A radio receiver inside a quadcopter has two antennas, each in a stiff 3 mm tube with a thin wire at its lower end. This part holds both tubes on top of the craft's tail. Origin midway between its two screw holes, on the roof's top face; y points aft, sizes in mm.

- Two 2 mm tapping screws come up through the 1.5 roof at (±6, 0) and stand 4.5 above it.
- Two screw heads, 5.7 across, sit on the roof at (±10, 3.1) and must stay reachable.
- The wires go down through a roof notch 6.6 wide, open aft from y = −3.4.
- Tubes at least 45 degrees apart and leaning aft at least 25 degrees, pushed in by hand and held against vibration.
- Height at most 12 above the roof.
- 1,500 a year, used outdoors.

Two sockets that lean in two directions at once are awkward to mill and would need slides in a mould. Printing makes them directly, and 1,500 a year doesn't pay for a tool. PETG stands outdoor damp and has enough spring for a push fit.

A bar 5 mm wide and 5.5 mm high spans the two screws, with 1.6 mm pilot holes for their threads. Its ends would touch the neighbouring screw heads, so I cut round clearances 0.4 mm larger in radius than the heads.

Each socket splays 25 degrees sideways and leans 30 degrees aft, which puts the tubes 50 degrees apart. The axes are 38 degrees from vertical, so they print upright without supports. The bore is 2.8 mm for a 3 mm tube. A 0.6 mm slit lets the 1 mm wall spring open and grip. The tube stops on a shoulder 7 mm down, and a 2 mm bore takes the wire on through the roof notch. The whole part stands 9.3 mm high.

CAD program (build123d, mm):

```python
"""Antenna mount."""

from build123d import *

M3_HEAD_D = 5.7
REAR_X, REAR_Y = 10, 36.5
MOUNT_X, MOUNT_Y = 6, 33.4
MOUNT_BAR_W, MOUNT_BAR_H, MOUNT_PILOT, MOUNT_CLEAR = 5, 5.5, 1.6, 0.4
TUBE_D, TUBE_L, TUBE_X, TUBE_Y, TUBE_SPLAY, TUBE_RAKE = 4.8, 10, 1.9, 3.4, 25, 30
TUBE_BORE, TUBE_DEPTH, TUBE_SLIT, TUBE_LEAD, WIRE_BORE = 2.8, 7, 0.6, 0.3, 2  # slit sockets spring onto 3 mm antenna tubes, which stop on a shoulder
UP = (Align.CENTER, Align.CENTER, Align.MIN)
DOWN = (Align.CENTER, Align.CENTER, Align.MAX)

tubes = [Location((s * TUBE_X, TUBE_Y, 0), (-TUBE_RAKE, s * TUBE_SPLAY, 0)) for s in (-1, 1)]
with BuildPart() as mount:
    with Locations(*tubes):
        Cylinder(TUBE_D / 2, 2 * TUBE_L)
    split(bisect_by=Plane.XY)
    with BuildSketch():
        SlotCenterToCenter(2 * MOUNT_X, MOUNT_BAR_W)
    extrude(amount=MOUNT_BAR_H)
    with Locations((0, REAR_Y - MOUNT_Y, 0)), GridLocations(2 * REAR_X, 0, 2, 1):  # room for the rear top screws
        Cylinder(M3_HEAD_D / 2 + MOUNT_CLEAR, MOUNT_BAR_H, align=UP, mode=Mode.SUBTRACT)
    with Locations(*tubes), Locations((0, 0, TUBE_L)):
        CounterBoreHole(WIRE_BORE / 2, TUBE_BORE / 2, TUBE_DEPTH, 2 * TUBE_L)
        Cone(TUBE_BORE / 2, TUBE_BORE / 2 + TUBE_LEAD, TUBE_LEAD, align=DOWN, mode=Mode.SUBTRACT)
        Box(TUBE_SLIT, TUBE_D, TUBE_DEPTH, align=(Align.CENTER, Align.MIN, Align.MAX), mode=Mode.SUBTRACT)
    with GridLocations(2 * MOUNT_X, 0, 2, 1):
        Hole(MOUNT_PILOT / 2)

result = mount.part
```
